This part carries a top roller of a robot's rubber track and moves with it to tension the belt. It lies on the hull's side, a 10 mm plate. Heights are measured down from the roller's axis. Two M6 screws thread into the plate at 42 and 62 mm in the middle position. The roller's 16 mm pin stands 20 mm off the hull, with an M8 thread in its end. A jack bolt pushes upward from below, its axis 6 mm off the hull. The roller must move at least 30 mm up and 15 mm down. The belt pulls with up to 700 N but turns by only 6 degrees over the roller in the middle position, and by 16 with the rollers 30 mm up, so it presses with about 75 N and at most 195 N, 42 mm off the hull. Expect mud and stones; 240 are made a year.

With 195 N at 42 mm the bending is only 8 N m, or 28 MPa beside the slot, so adjustment and screw access shape the part. It is milled from both sides out of 6061 and anodised black.

The head is 24 mm wide and 20 mm thick and sets the pin's distance. From the hull side, a 15 mm counterbore, 12 deep, sinks the M8 screw's head, so the bracket lies flat.

Below the head the thickness drops to 10 mm, and M6 x 20 screws then fill the whole thread in the 10 mm plate. Their slot is 6.6 mm wide, with end centres at 24 and 96 mm. That lets the roller rise by 34 mm and sink by 18. The lower end, at 104 mm, is a flat face that covers the jack bolt's tip. The bolt sets the height, and the two screws then clamp it.

CAD program (CadQuery, mm):

```python
"""Tension bracket."""

import cadquery as cq

# X across the bracket, Y down from the roller's axis, Z out from the hull's face
CLEAR = {3: 3.4, 4: 4.5, 5: 5.5, 6: 6.6, 8: 9}
BRACKET_T = 20
TENSION_SLOT = (24, 96)
BRACKET_END = 8


def roller_bracket(length):
    return (
        cq.Workplane("XY")
        .box(24, length + 12, BRACKET_T, centered=(True, False, False))
        .translate((0, -12, 0))
        .edges("|Z")
        .fillet(8)
        .cut(
            cq.Workplane("XY", origin=(0, 14, BRACKET_T / 2))
            .box(24, length - 14, BRACKET_T / 2, centered=(True, False, False))
        )
        .faces("<Z")
        .workplane(origin=(0, 0, 0))
        .cboreHole(CLEAR[8], 15, 12)
    )


def make_tension_bracket():
    """A jack bolt pushes it up along its slot. The two of a side take up 16 mm of the track's length"""
    near, far = TENSION_SLOT
    slot = (
        cq.Workplane("XY", origin=(0, (near + far) / 2, 0))
        .slot2D(far - near + CLEAR[6], CLEAR[6], 90)
        .extrude(BRACKET_T)
    )
    return roller_bracket(far + BRACKET_END).cut(slot)


result = make_tension_bracket()
```
